We want one cushion for two places in a lifting robot, two of each, so 4,000 a year.

First place: the lift frame comes down on two guide towers. A tower's top is a flat ring of 40 mm outside diameter, and a 20 mm rod slides through its middle. The frame's boss above is 34 mm across. At the low end of the stroke 5 mm remain between boss and tower, and the mechanism can overrun by 1.2 mm more. Each tower then carries about 170 N.

Second place: the ends of a swinging axle, 225 mm from its pivot. The cushion lies in a round seat of 38.5 mm, 11 mm under the chassis, and must stop the swing at 1.4 degrees.

There is gear grease nearby.

Both places lead to the same thickness. The tower leaves 5 mm. On the axle the pad's outer edge is 244 mm from the pivot and rises 244 × tan 1.4° = 6 mm, which from 11 also leaves 5.

So the pad is a flat ring, 38 mm outside and 5 thick. It fits the axle's seat and stays within the tower's top. The 25 mm bore keeps it 2.5 mm clear of the sliding rod.

NBR rubber stands grease. The overrun squeezes it by 1.2 / 5 = 24%, which rubber takes again and again. At rest the boss covers 417 mm² of it, so 170 N is only 0.4 MPa.

A flat ring can be punched from strip with a steel-rule die, a cheap tool that needs no mould. Its plain lower face is bonded in place.

The model, in CadQuery:

```python
"""Rest pad."""

import cadquery as cq

REST_PAD = (38, 25, 5)


def pad(d, bore, thickness):
    return cq.Workplane("XY").circle(d / 2).circle(bore / 2).extrude(thickness)


result = pad(*REST_PAD)
```
